- Job: in a powered leg joint, join the link plate to the gear's fixed ring, clamp the output bearing's outer ring and stop the joint at its limits.
- Datum: joint axis; z = 0 at the plate's inner face, its outer face at z = 7.
- Bearing: 86 mm outside, z = 6 to 14, standing 1 mm deep in the plate.
- Plate: eight M4 screws on 96 mm, first at 90 degrees; dowel of 3 mm on 96 mm at -67.5 degrees.
- Gear ring: 85 mm outside, z = 30 to 37, eight M3 screws on 75 mm. A sealed cap follows in the same bore, its seal at z = 39. The gear cup inside is 63.5 mm across.
- Output stop ring: 78 mm across, top at z = 20.5. Above z = 16 it is cut back to radius 34 over the joint's travel plus 30 degrees, which leaves room for a stop centred on -90 degrees.
- Load: 85 N m, also at the stops.
- Room: radius 52 up to z = 22, 51 above.
- 400 a year.

Every seat is round about one axis, so the housing is turned from 7075 from both ends; the mill adds holes and stop.

The foot ends at z = 7.1, 0.1 mm clear of the plate. The eight M4 screws therefore pull on the bearing and not on the plate. A shoulder from 81 to 86 mm presses the outer ring.

The stop is a lug of the housing's own metal, left standing when the room round the stop ring is milled to 81 mm. It spans 30 degrees and reaches in to radius 34.5, with 1.3 mm fillets at its root, which a 2.5 mm cutter can mill. They leave the flank flat to radius 39.2, just beyond the stop ring, which reaches 39. Fillets of 2.2 mm would leave it flat only to 38.2: the ring's corner would meet the fillet 0.14 mm before the flanks touch, and dent it. At 85 N m the flank takes 2.3 kN on 4.5 × 4.2 mm, or 122 MPa, which 7075 bears without a steel insert.

A web with a 67 mm bore lets the gear cup through and gives the M3 screws 5.5 mm of thread. The flange is 103 mm across for the M4 circle. Above z = 22 a neck of 90 mm leaves 2.5 mm of wall round the gear ring.

CAD program (FreeCAD, mm):

```python
"""Drive housing. It stands just clear of the plate, so that its screws clamp the bearing's outer ring. The room for the stop ring leaves one lug standing, the joint's hard stop."""

import math
import FreeCAD as App
import Part
from FreeCAD import Vector

BEARING_FIT = 0.01  # the bearing's seat is K7
BEARING_NIP = 0.1
LEAD_IN = 0.5
PITCH = {2.5: 0.45, 3: 0.5, 4: 0.7, 5: 0.8, 6: 1, 8: 1, 16: 1}  # M8 and M16 are fine threads
TAP_DRILL = {2.5: 2.05, 3: 2.5, 4: 3.3, 5: 4.2, 6: 5, 8: 7, 16: 15}
DRILL_POINT = 140
PLATE_T = 7
HOUSING_PCD, HOUSING_SCREWS = 96, 8
SEAL_OD = 80
ROLLER_OD = 86
ROLLER_Z = 6
ROLLER_W = 8
ROLLER_SEAT = ROLLER_OD - BEARING_FIT
STOP_Z = ROLLER_Z + ROLLER_W
STOP_T = 6.5
STOP_ROOT = 34
STOP_FLANGE, STOP_RELIEF = 2, 0.3  # the full circle that lies on the bearing, under the cut-out
STOP_ANGLE, STOP_HALF, STOP_PLAY, STOP_CORNER = -90, 15, 0.5, 1.3  # the lug in the housing; its root fillets stay clear of the stop ring's corner
DOWEL_D = 3
HOUSING_DOWEL_ANGLE = -67.5
FLEX_Z = STOP_Z + STOP_T - STOP_PLAY
SPLINE_Z = 30
SPLINE_OD = 85
SPLINE_PCD = 75
SPLINE_SCREWS = 8
HOUSING_D, HOUSING_STEP, HOUSING_NECK, HOUSING_TOP, HOUSING_WEB = 103, 22, 90, 41, 67


def polar(r, angle, centre):
    return centre + Vector(r * math.cos(math.radians(angle)), r * math.sin(math.radians(angle)), 0)


def bolt_circle(d, count, z, first=90):
    return [polar(d / 2, first + 360 * k / count, Vector(0, 0, z)) for k in range(count)]


def turn(profile):
    """Revolves a profile of (diameter, z) corners about Z; a third number chamfers that corner."""
    corners = []
    for before, (d, z, *edge), after in zip(profile[-1:] + profile[:-1], profile, profile[1:] + profile[:1]):
        here = Vector(d / 2, 0, z)
        if edge:
            for n in (before, after):
                along = Vector(n[0] / 2, 0, n[1]) - here
                corners.append(here + along * (edge[0] / along.Length))
        else:
            corners.append(here)
    face = Part.Face(Part.makePolygon(corners + corners[:1]))
    return face.revolve(Vector(0, 0, 0), Vector(0, 0, 1), 360)


def point_length(d):
    return d / 2 / math.tan(math.radians(DRILL_POINT / 2))


def drill(places, d, depth):
    """Drills for holes that go up from the places."""
    return [Part.makeCylinder(d / 2, depth, place) for place in places]


def blind_tap(places, m, depth):
    """Tools for tapped holes that go down from the places."""
    core, bottom = TAP_DRILL[m], depth + 2 * PITCH[m]
    tool = turn([(0, 0), (m, 0), (m, -depth), (core, -depth), (core, -bottom), (0, -bottom - point_length(core))])
    return [tool.translated(place) for place in places]


HOUSING_DOWEL = polar(HOUSING_PCD / 2, HOUSING_DOWEL_ANGLE, Vector(0, 0, PLATE_T))
HOUSING_FOOT, STOP_ROOM, STOP_ROOF, STOP_BORE = PLATE_T + BEARING_NIP, SEAL_OD + 1, FLEX_Z + 1, 2 * (STOP_ROOT + STOP_PLAY)
STOP_LUG_Z = STOP_Z + STOP_FLANGE + STOP_RELIEF

housing = turn([(ROLLER_SEAT, HOUSING_FOOT, LEAD_IN), (HOUSING_D, HOUSING_FOOT, LEAD_IN), (HOUSING_D, HOUSING_STEP, LEAD_IN), (HOUSING_NECK, HOUSING_STEP),
                (HOUSING_NECK, HOUSING_TOP, LEAD_IN), (SPLINE_OD, HOUSING_TOP, 0.8), (SPLINE_OD, SPLINE_Z), (HOUSING_WEB, SPLINE_Z, LEAD_IN),
                (HOUSING_WEB, STOP_ROOF), (STOP_ROOM, STOP_ROOF), (STOP_ROOM, STOP_Z), (ROLLER_SEAT, STOP_Z)])

# The lug, with its root fillets drawn into the profile
axis = Vector(0, 0, STOP_LUG_Z)
fillet_r = STOP_ROOM / 2 - STOP_CORNER  # from the axis to the fillets' centres
swing = math.degrees(math.asin(STOP_CORNER / fillet_r))
flanks, tips, roots = [], [], []
for s in (-1, 1):
    side = STOP_ANGLE + s * STOP_HALF
    tip = polar(STOP_BORE / 2, side, axis)
    start = polar(math.sqrt(fillet_r**2 - STOP_CORNER**2), side, axis)
    middle = polar(STOP_CORNER, side + s * (swing - 90) / 2, polar(fillet_r, side + s * swing, axis))
    root = polar(STOP_ROOM / 2, side + s * swing, axis)
    flanks.append([Part.LineSegment(tip, start).toShape(), Part.Arc(start, middle, root).toShape()])
    tips.append(tip)
    roots.append(root)
root_arc = Part.Arc(roots[0], polar(STOP_ROOM / 2, STOP_ANGLE, axis), roots[1]).toShape()
tip_arc = Part.Arc(tips[1], polar(STOP_BORE / 2, STOP_ANGLE, axis), tips[0]).toShape()
profile = Part.Wire([*flanks[0], root_arc, *flanks[1][::-1], tip_arc])
lug = Part.Face(profile).extrude(Vector(0, 0, STOP_ROOF - STOP_LUG_Z))
housing = housing.fuse(lug).removeSplitter()

holes = drill(bolt_circle(HOUSING_PCD, HOUSING_SCREWS, PLATE_T), 4, HOUSING_STEP - PLATE_T)
holes += drill([HOUSING_DOWEL], DOWEL_D, HOUSING_STEP - PLATE_T)
holes += blind_tap(bolt_circle(SPLINE_PCD, SPLINE_SCREWS, SPLINE_Z), 3, 5.5)
housing = housing.cut(holes)

result = housing
Part.show(result)
```
